This is the upright of an isolation table's stand, with an air spring inside it. Heights are from its lower end.

Below is a 30 mm solid sole plate, cut to suit the leg. Above, at 565 mm, is a head plate 120 mm square. Both are welded on. An air cylinder of 80 mm diameter hangs through the head plate on the leg's axis and reaches 100 mm down inside. Its air fitting, 10 mm in diameter, screws in from the side at 478 mm, after the cylinder is in place. Two braces, each 50 high and 25 wide, are welded to that same side, centred at 98 and 418 mm.

The worst load is 2.1 kN down with 440 N sideways, during transport. Indoor use. Make 120 a year.

The cylinder decides the section. Square tube of 90 mm with a 4 mm wall is 82 mm inside, which leaves 1 mm all round the 80 mm cylinder. That is nominal: 1% on the side and 10% on the wall can take 1.7 of the 2 mm, and the weld bead inside ordinary tube can stand over 1 mm high and stop the cylinder. So the tube must be ordered with its inner bead removed, and an 81 mm plug must pass 100 mm into the upper end before the head plate is welded on. Strength is no issue: 2.1 kN on about 1,350 mm² is 1.6 MPa, and the sideways load adds at most 440 x 565 / 36,600 = 7 MPa in bending. S235 welds easily to the plates and braces.

The tube is sawn to 565 mm, square at both ends because the head plate's level depends on it, then drilled in a jig and powder-coated after welding.

The only feature is a 16 mm hole in one wall at 478 mm. It leaves 3 mm round the fitting, which takes up welding distortion and the cylinder's position. Its lower edge is 27 mm above the upper brace, clear of the weld.

CAD program (build123d, mm):

```python
"""Leg. The air port looks along +x."""

from build123d import *

UP = (0, 0, 1)
REAR = (1, 0, 0)
SKID_H = 120
LEG, LEG_WALL, LEG_R, LEG_L = 90, 4, 6, 565
FOOT_H = 15
SOLE_T = 30
LEG_Z = SKID_H + FOOT_H + SOLE_T
AIR_PORT_Z = 643
HANGING = (Align.CENTER, Align.CENTER, Align.MAX)


def face(origin, normal=UP, x_dir=None):
    return Location(Plane(origin, x_dir=x_dir, z_dir=normal))


def drill(points, normal, diameter, depth):
    with Locations(*[face(p, normal) for p in points]):
        Cylinder(diameter / 2, depth, align=HANGING, mode=Mode.SUBTRACT)


def slab(length, width, thickness, radius=0, centre=(0, 0, 0), mode=Mode.ADD):
    with BuildSketch(Plane(centre)) as sketch:
        RectangleRounded(length, width, radius) if radius else Rectangle(length, width)
    extrude(sketch.sketch, thickness, mode=mode)


def box_tube(width, height, wall, radius, length):
    """Hollow section along z, centred on the origin."""
    slab(width, height, length, radius, (0, 0, -length / 2))
    slab(width - 2 * wall, height - 2 * wall, length, radius - wall, (0, 0, -length / 2), Mode.SUBTRACT)


with BuildPart() as leg:
    box_tube(LEG, LEG, LEG_WALL, LEG_R, LEG_L)
    drill([(LEG / 2, 0, AIR_PORT_Z - LEG_Z - LEG_L / 2)], REAR, 16, LEG_WALL)

result = leg.part
```
